This part carries a hinged microscope arm on a table and keeps the instrument from tipping. The hinge axis lies 51 mm above the table. The arm's hub and two 16 mm washers make a stack 28 mm wide, clamped with 1,000 N by a bolt whose 13.85 mm head must slide along the axis on one side; its 5.6 mm square neck is keyed on the other, under a 16 mm spring and nut.

The arm leans back from 0 to 45°. Upright, one of its stop faces lies 2° forward of straight down from the axis and takes 9.2 N m; at full lean, the other lies 20° behind. Between them the arm has a 13 mm radius. Its tail, 22 mm wide, hangs between the cheeks; upright, it reaches down to 23 mm above the table and 20 mm ahead of the axis. At full lean about 1.1 kg hangs some 50 mm behind the axis. A mirror sweeps a 20 mm radius about a point 44 mm ahead of the axis and 29.5 mm above the table. Four rubber pads, 10 mm across and 3 mm high, go underneath; the footprint may be 150 x 120 mm. Quantity: 20,000 a year, for humid classrooms.

The weight behind the hinge wants to tip the stand over its heel, so the foot is ballast as much as support. It is solid cast iron, 136 mm long, with the heel pads 30 mm behind the hinge and most of the iron ahead of them. Two legs 15.5 mm thick leave an open bay for the mirror.

Sand casting suits a heavy lump at this volume. Sides have 1.5° of draft and edges are rounded 2 mm, and the slot between the cheeks opens upward, so no core is needed. Of the slot, only the upper part is milled, to 28.5 mm, which gives the 28 mm stack 0.5 mm of play.

One cheek is bored 14 mm so that the bolt's head slides through it and presses on the washer directly. The other has a broached 5.8 mm square and a 16.5 mm seat for spring and nut. The clamp force therefore never bends the cheeks. A tooth between them, its top 16 mm below the axis, clears the arm's 13 mm radius and stops it both ways. Enamel covers all but the working faces. Left as bare iron, those would rust in a humid classroom and could seize the bolt's head in its bore, so the whole foot gets an electrocoat primer after machining, 0.02 mm thick and baked, and they keep that alone. Wax would be cheaper, but none may reach the washers, as their friction holds the arm between its stops: they slide down the cheeks into place, and the head would push wax out of its bore onto one of them. The primer takes 0.04 mm from each fit, which leaves the head 0.11 mm in its bore, the neck 0.16 mm in its square and the stack 0.46 mm in its slot.

CAD program (CadQuery, mm):

```python
"""Foot. The origin lies on the table, 44 mm ahead of the hinge axis; +X points ahead and +Z up."""

from math import cos, radians, sin, tan
import cadquery as cq

PAD_H = 3
HEEL_X, HEEL_Y, WAIST, TOE_X, TOE_OUT, TOE_IN = -79, 27, (-10, 47.5), 57, 45, 31
LEG_R, LEG_TOP, BAY, THROAT_R, TOE_R = 250, 18.5, (3, 28.5), 18, 4
CHEEK_Y, CHEEK_R, SHOULDER, FLARE = 22, 11.5, (-50, 61), [(22.3, 41), (33, 26.5), (50, 19)]
FOOT_DRAFT, FOOT_ROUND, CREASE_R = 1.5, 2, 3
HINGE_X = -44
HINGE_Z = 51
SLOT_W, SLOT_PLAY, SLOT_CAST, SLOT_Z = 28, 0.5, 26, 37  # between the cheeks: cast tapering down from SLOT_CAST, clear of the arm's tail, and milled above SLOT_Z, with SLOT_PLAY at the cheek on the +Y side
TOOTH_R, TOOTH_FRONT, TOOTH_BACK = 16, 272, 250  # tilt stop: its top and faces about the hinge
HINGE_NUT_D = 16
HINGE_SEAT = 16.5
HEAD_BORE = 14
SQUARE_HOLE = 5.8


def from_hinge(r, angle):
    return HINGE_X + r * cos(radians(angle)), HINGE_Z + r * sin(radians(angle))


def creases(part):
    """The edges at which two faces meet at an angle."""
    sides = [(face, face.Edges()) for face in part.Faces()]
    sharp = []
    for edge in part.Edges():
        middle = edge.positionAt(0.5)
        normals = [face.normalAt(middle) for face, edges in sides if any(edge.isSame(e) for e in edges)]
        if len(normals) == 2 and normals[0].getAngle(normals[1]) > radians(3):
            sharp.append(edge)
    return sharp


def foot_casting():
    """The foot as cast."""
    toe, heel = TOE_X + 2, HEEL_X - 2
    outer = (
        cq.Workplane("XY")
        .moveTo(toe, TOE_OUT)
        .radiusArc(WAIST, -LEG_R)
        .tangentArcPoint((heel, HEEL_Y - 1), relative=False)
    )
    hip = outer.val().positionAt(0.5)
    foot = (
        outer.lineTo(heel, 1 - HEEL_Y)
        .threePointArc((hip.x, -hip.y), (WAIST[0], -WAIST[1]))
        .radiusArc((toe, -TOE_OUT), -LEG_R)
        .lineTo(toe, -TOE_IN)
        .lineTo(BAY[0], -BAY[1])
        .tangentArcPoint(BAY, relative=False)
        .lineTo(toe, TOE_IN)
        .close()
        .extrude(HINGE_Z + 2 * CHEEK_R, taper=FOOT_DRAFT)
    )

    # the room between the cheeks, and the tooth that stops the tilt
    rise = HINGE_Z - LEG_TOP
    tooth = [
        from_hinge(r / abs(sin(radians(a))), a)
        for r, a in ((rise, TOOTH_BACK), (TOOTH_R, TOOTH_BACK), (TOOTH_R, TOOTH_FRONT), (rise, TOOTH_FRONT))
    ]
    room = (
        cq.Sketch()
        .polygon([(heel, LEG_TOP), *tooth, (-30, LEG_TOP), (-20, LEG_TOP - 2), (-20, 70), (heel, 70), (heel, LEG_TOP)])
        .vertices(cq.selectors.BoxSelector((-60, 0, -1), (-40, 40, 1)))
        .fillet(1.5)
        .reset()
    )
    slot_top = SLOT_CAST / 2
    slot_bottom = slot_top - 60 * tan(radians(1))
    taper = (
        cq.Workplane("YZ", origin=(-100, 0, LEG_TOP - 2))
        .polyline([(-slot_bottom, 0), (slot_bottom, 0), (slot_top, 60), (-slot_top, 60)])
        .close()
        .extrude(200)
    )
    slot = cq.Workplane("XZ", origin=(0, SLOT_W, 0)).placeSketch(room).extrude(2 * SLOT_W).intersect(taper)

    # the cheeks flare out into the legs
    left = [(-y, z) for y, z in FLARE]
    outline = (
        cq.Workplane("XY")
        .moveTo(CHEEK_Y - 0.5, 70)
        .lineTo(*FLARE[0])
        .threePointArc(FLARE[1], FLARE[2])
        .lineTo(FLARE[2][0], -1)
        .lineTo(left[2][0], -1)
        .lineTo(*left[2])
        .threePointArc(left[1], left[0])
        .lineTo(0.5 - CHEEK_Y, 70)
        .close()
    )
    front = cq.Sketch().face(outline.val()).vertices(">>Y[-2]").fillet(CHEEK_R).reset()
    foot = foot.intersect(cq.Workplane("YZ", origin=(-100, 0, 0)).placeSketch(front).extrude(200))
    foot = (
        foot.faces("%CONE")
        .filter(lambda f: abs(f.Center().y) > TOE_IN)
        .edges()
        .filter(lambda e: e.BoundingBox().zmin > 10)
        .fillet(CREASE_R)
    )

    # heel, back, hinge boss, throat and legs
    lean = tan(radians(FOOT_DRAFT))
    back = (
        cq.Workplane("XY")
        .moveTo(HEEL_X, PAD_H)
        .lineTo(HEEL_X + 12 * sin(radians(FOOT_DRAFT)), PAD_H + 12 * cos(radians(FOOT_DRAFT)))
        .tangentArcPoint(SHOULDER, relative=False)
        .tangentArcPoint(from_hinge(CHEEK_R, 2), relative=False)
    )
    boss, down = back.val().endPoint(), back.val().tangentAt(1)
    neck = boss.x + (boss.y - LEG_TOP) * down.x / abs(down.y)
    outline = (
        back.lineTo(neck, LEG_TOP)
        .lineTo(TOE_X - (LEG_TOP - PAD_H) * lean, LEG_TOP)
        .lineTo(TOE_X, PAD_H)
        .close()
    )
    side = (
        cq.Sketch()
        .face(outline.val())
        .vertices(cq.selectors.NearestToPointSelector((neck, LEG_TOP, 0)))
        .fillet(THROAT_R)
        .reset()
        .vertices(cq.selectors.NearestToPointSelector((TOE_X, LEG_TOP, 0)))
        .fillet(TOE_R)
        .reset()
    )
    foot = foot.intersect(cq.Workplane("XZ", origin=(0, 60, 0)).placeSketch(side).extrude(120))
    edges = [e for e in creases(foot.val()) if e.positionAt(0.5).z > PAD_H + 1]
    return foot.newObject(edges).fillet(FOOT_ROUND).cut(slot)


# the working faces, at their sizes before the 0.02 mm of electrocoat primer; mask them from the enamel
milled = cq.Workplane("XY", origin=(HINGE_X, SLOT_PLAY / 2, SLOT_Z)).box(
    70, SLOT_W + SLOT_PLAY, 40, centered=(True, True, False)
)
seat = cq.Workplane("XZ", origin=(HINGE_X, -HINGE_SEAT, HINGE_Z))
nut = seat.circle(HINGE_NUT_D / 2 + 0.25).extrude(10)
square = cq.Workplane("XZ", origin=(HINGE_X, -HINGE_SEAT, HINGE_Z)).rect(SQUARE_HOLE, SQUARE_HOLE).extrude(-HINGE_SEAT)
head = cq.Workplane("XZ", origin=(HINGE_X, 0, HINGE_Z)).circle(HEAD_BORE / 2).extrude(-SLOT_W)

result = foot_casting().cut(milled).cut(nut).cut(square).cut(head)
```
